- Carries a servo motor inside a robot's forearm and lets the fitter tension its belt.
- Datum: the motor's axis, u along the arm, v up. The motor has a 60 square face, a 50 pilot 3 high, and four holes for M5 on a 70 circle.
- The plate lies on a milled seat in the arm, u -68 to 60, v -33.5 to 52. The seat has an opening for the motor, u -46 to 36, v -31.5 to 48, and four M5 threads for the plate's screws, at u -54 and 46, v -18 and 18.
- The belt runs along u on the other side of the plate. It needs 2 mm of adjustment each way and pulls with about 150 N.
- Two 6 mm leads, already fitted with plugs, cross the plate near u -20, v 38.
- Dust from the motor's side must stay off the belt.
- 300 a year.

A flat plate that slides does the whole job. It is 5 mm S235, laser cut, tapped and zinc plated. The motor's pilot is 3 high and sits in a 50.5 hole without reaching through. Four M5 threads in the plate take the motor's screws, so no nuts stand in the belt's way.

The plate is 120 x 82.5. That covers the motor's opening at both ends of the travel and still leaves 2 mm to the end of the seat. It therefore also works as the wall between motor room and belt.

Four slots, 5.5 wide and 4 mm longer than a round hole, give the 2 mm each way. Four M5 screws clamp it. Even at 2 kN each, friction holds 1.2 kN against the belt's 150 N.

The leads' plugs wouldn't pass a closed hole, so the 15 mm grommet hole is open to the edge through a 6.5 slot and the leads are laid in sideways.

The part in OpenSCAD (millimetres):

```openscad
// J5 motor plate. It slides to tension the belt, and shuts the belt's trough off from the motor's room.

$fn = 96;

CLEAR_5 = 5.5;
SERVO_60_PILOT = 50;
SERVO_60_CIRCLE = 70;
SERVO_60_SCREW = 5;

J5_MOTOR_Z = -52;
J5_PLATE_SCREWS = [for (u = [-54, 46], v = [-18, 18]) [u, v]];
LEAD_Z = J5_MOTOR_Z + 37.5;
J5_PLATE_T = 5;
TENSION = 2;
LEAD_AT = [-20, LEAD_Z - J5_MOTOR_Z + 1];
GROMMET_D = 15;

// Points on a bolt circle.
function ring(d, count) =
    [for (k = [0 : count - 1]) let (a = (180 + 360 * k) / count) d / 2 * [cos(a), sin(a)]];

module oblong(u0, u1, v0, v1, r) {
    translate([u0 + r, v0 + r])
        offset(r = r)
            square([u1 - u0 - 2 * r, v1 - v0 - 2 * r]);
}

module slot(a, b, width) {
    hull()
        for (p = [a, b])
            translate(p) circle(d = width);
}

module holes(d, points) {
    for (p = points)
        translate(p) circle(d = d);
}

linear_extrude(J5_PLATE_T)
    difference() {
        oblong(-64, 56, -32.5, 50, 8);
        holes(GROMMET_D, [LEAD_AT]);
        slot(LEAD_AT, [LEAD_AT[0], 60], 6.5); // the leads are laid in from the edge
        holes(SERVO_60_PILOT + 0.5, [[0, 0]]);
        for (p = J5_PLATE_SCREWS)
            slot(p - [TENSION, 0], p + [TENSION, 0], CLEAR_5);
        holes(SERVO_60_SCREW, ring(SERVO_60_CIRCLE, 4));
    }
```
